Please design the centre spine of a 48 g hand-thrown toy plane. It stands upright on the middle plane, steadies the plane in yaw about its balance point at x = 180 mm, and is what the thrower grips. Limit: 3 g.

x runs forward from the trailing edge; depth runs down from the wing-root line.
- Wing flanges, 0.22 mm thick, are bonded to both sides from depth 0 to 7.7, x = 0 to 341.5. Jig pins, a sliding fit in 3 mm holes, align all three at x = 197 and 272, depth 4.6.
- The nose bears on the front end, with 41 N in a crash.
- A camera pod sits astride, x = 185 to 282. Its 3.5 mm bosses cross at x = 203.7, depth 7.6, and x = 259, depth 10.6. Its camera and cradle fill x = 236 to 257, up to depth 10.4 at the rear and 17 at the front.
- Four leads with a 5.4 x 1.3 mm plug drop from the root line into the pod at x = 246.

3,840 a year, flown outdoors.

Three grams for a stiff blade this long points to carbon. One 0.22 mm ply of twill in polycarbonate weighs about 2.5 g; plain polycarbonate of equal bending stiffness would be near 0.63 mm thick and 5.8 g. The part is flat, so one die cuts outline and holes together.

The blade is deepest, 40 mm, at x = 93, and tapers to 6.5 mm at the front. About two thirds of its area lies behind the balance point, so it acts as a fin. Just behind the pod it is still about 28 mm deep, enough for finger and thumb. At the front, spine and flanges together offer 0.66 x 6.5 mm to the nose: 41 N gives 9.6 MPa.

The rear jig hole is round and the front one a 3.8 mm slot, so pin spacing can vary. Holes of 4.3 mm clear the bosses. A notch open at the bottom clears the camera. Between it and the 7 mm wide lead duct only 5.7 mm remains, the weakest place, which the bonded flanges and pod bridge.

CAD program (build123d, mm):

```python
"""Keel. x runs forward from the trailing edge, z up from the lowest corner (before rounding); the wing-root line, depth 0, is at z = 40.1.

The pod's frame has its origin at POD_AT.
"""

import functools
import math
from build123d import *

WING_T = KEEL_T = 0.22
ROOT_Z = 40.1
FLANGE_Z = 32.4
FRAME_FRONT, FLANGE_RAKE = 341.5, 5
KEEL_CORNER_X, KEEL_RISE, KEEL_CORNER_R = 93, 7.7, 3
PANEL_HOLE_D = 3
PEG_SLOT = 3.8
CAMERA_NOTCH = [(4, 0), (4, 19), (12, 19), (28, 11.3), (28, 0)]  # in the keel, in the pod's frame
DUCT_AT, DUCT_SIZE, DUCT_R = (246, 39.5), (7, 6), 1  # the pod's plug and leads pass through it into the groove between the wing roots
JIG_XS, JIG_Z = (197, 272), 35.5  # a hole and a slot through both flanges and the keel take the pins of the bonding jig; the pod covers them
POD_AT = (230, 0, 12)
POD_PINS = [(29, 17.5), (-26.3, 20.5)]
PIN_HOLE_D = 4.3


def tan(degrees):
    return math.tan(math.radians(degrees))


def keel_edge(x):
    return (x - KEEL_CORNER_X) * tan(KEEL_RISE)


@functools.cache
def flange_openings():
    """The duct, the jig holes and room for the pod's rear pin, in x and z."""
    with BuildSketch() as openings:
        with Locations(DUCT_AT):
            RectangleRounded(*DUCT_SIZE, DUCT_R)
        with Locations((JIG_XS[0], JIG_Z)):
            Circle(PANEL_HOLE_D / 2)
        with Locations((JIG_XS[1], JIG_Z)):
            SlotOverall(PEG_SLOT, PANEL_HOLE_D)
        with Locations(Vector(POD_AT[::2]) + POD_PINS[1]):
            Circle(PIN_HOLE_D / 2)
    return openings.sketch


@functools.cache
def keel_sketch():
    with BuildSketch() as keel:
        Polygon((0, ROOT_Z), (FLANGE_RAKE, FLANGE_Z), (KEEL_CORNER_X, 0), (FRAME_FRONT, keel_edge(FRAME_FRONT)), (FRAME_FRONT, ROOT_Z), align=None)
        fillet(keel.vertices().sort_by(Axis.Y)[0], KEEL_CORNER_R)
        with Locations(POD_AT[::2]):
            Polygon(*CAMERA_NOTCH[::-1], align=None, mode=Mode.SUBTRACT)
    return keel.sketch


def keel_flat():
    with BuildSketch() as flat:
        add(keel_sketch())
        add(flange_openings(), mode=Mode.SUBTRACT)
        with Locations(Vector(POD_AT[::2]) + POD_PINS[0]):
            Circle(PIN_HOLE_D / 2, mode=Mode.SUBTRACT)
    return flat.sketch


with BuildPart() as keel:
    with BuildSketch(Plane.XZ):
        add(keel_flat())
    extrude(amount=KEEL_T / 2, both=True)

result = keel.part
```
